A micro servo swings the arm of a small barrier robot. This bracket hangs the servo beside an upright column. The datum is midway between the two column screws, on the column's front face; x is right, z up.

- Column: 4.2 mm slots in a 2 mm wall, each running from (0, ±8) to the left and round the column's edge. M4 x 8 screws from the front must also fill a 3 mm nut behind it. Their heads bear on a ring 5.6 mm across.
- Servo: shaft at (22.5, 1), pointing forward. The case is 12.3 wide and 22.6 high, its middle 5.15 below the shaft, and stands 4 mm forward of its ears.
- The ears' front faces lie level with the column's face. Their M2 holes are 28 apart, above and below the case.
- Turning screw ends pass 6.5 mm in front of the column's face, within 12 mm of the shaft; fixed screw heads there are 1.6 mm high.
- Loads: 0.12 N m from a stalled servo; M4 screws at 1 N m.
- 5,000 a year, cheap to replace.

Column face and ears share one plane, so a flat plate does the job, with the case coming through a window. Laser-cut acrylic needs no tool and is cheap to replace. The M4 screws fix the thickness: 8 less 2 of wall and 3 of nut leaves 3 mm. With the servo's screw heads that makes 4.6 mm, clear of the turning parts at 6.5.

The plate is 35.5 x 36 mm. Its window, 12.8 x 23.1, gives the case 0.25 mm each side. The 2.2 mm ear holes leave a bridge of 1.35 mm to the window, but a stall puts only 0.12 / 0.028 = 4.3 N on each screw.

A row of four 4.2 mm holes at 8 mm pitch takes the column screws. Four slots beside it offer other positions, with 4 mm of sideways shift.

At 1 N m a screw head presses 1,250 / 10.8 = 116 MPa, above the 100 or so that acrylic bears, so the instructions must ask for 0.5 N m: 625 N and 58 MPa. As the column's slots are open to the left, friction must hold the bracket sideways. At a coefficient of 0.2 that is 125 N a screw, against 0.12 / 0.016 = 7.5 N in a stall.

The part in CadQuery (millimetres):

```python
"""Servo bracket, drawn lying flat: x is right, y up and z forward.

Its origin lies midway between the two screws in the column, on the column's front face.
"""

import cadquery as cq

GRID = 8
PITCH = 2 * GRID
M4_CLEAR = 4.2
M2_CLEAR = 2.2
BEAM_H = 10
BEAM_END = 10  # end face to the first slot or hole
COLUMN_L = 100
LINK_HOLES = 11
LINK_SPAN = (LINK_HOLES - 1) * GRID
RAIL_X = LINK_SPAN / 2
COLUMN_TOP = BEAM_H + COLUMN_L
BEAM_Z = COLUMN_TOP - BEAM_END - GRID
ACRYLIC = 3
BRACKET_Z = BEAM_Z - PITCH  # midway between its two screws
BRACKET_LEFT, BRACKET_RIGHT, BRACKET_LOW, BRACKET_HIGH, BRACKET_R = -4.5, 31, -21, 15, 2.5
BRACKET_ROWS = [GRID, 0, -GRID, -PITCH]
BRACKET_SLOT_X, BRACKET_SLOT_L = 9, 8.2
AXIS_X, AXIS_Z = 62.5, 77
SERVO_L = 22.6
SERVO_W = 12.3
SERVO_HOLES = 28
SERVO_MID = (SERVO_L - SERVO_W) / 2  # shaft to the middle of the case
SERVO_PLAY = 0.5

window = (AXIS_X - RAIL_X, AXIS_Z - SERVO_MID - BRACKET_Z)
opening = (
    cq.Workplane("XY")
    .box(SERVO_W + SERVO_PLAY, SERVO_L + SERVO_PLAY, ACRYLIC, centered=(True, True, False))
    .edges("|Z")
    .fillet(0.5)
    .translate((window[0], window[1], 0))
)
bracket = (
    cq.Workplane("XY", origin=(BRACKET_LEFT, BRACKET_LOW, 0))
    .box(BRACKET_RIGHT - BRACKET_LEFT, BRACKET_HIGH - BRACKET_LOW, ACRYLIC, centered=False)
    .edges("|Z")
    .fillet(BRACKET_R)
    .cut(opening)
    .faces(">Z")
    .workplane(origin=(0, 0, 0))
    .pushPoints([(0, y) for y in BRACKET_ROWS])
    .hole(M4_CLEAR)
    .faces(">Z")
    .workplane(origin=(0, 0, 0))
    .pushPoints([(BRACKET_SLOT_X, y) for y in BRACKET_ROWS])
    .slot2D(BRACKET_SLOT_L, M4_CLEAR)
    .cutThruAll()
    .faces(">Z")
    .workplane(origin=(0, 0, 0))
    .pushPoints([(window[0], window[1] + dy) for dy in (-SERVO_HOLES / 2, SERVO_HOLES / 2)])
    .hole(M2_CLEAR)
)

result = bracket
```
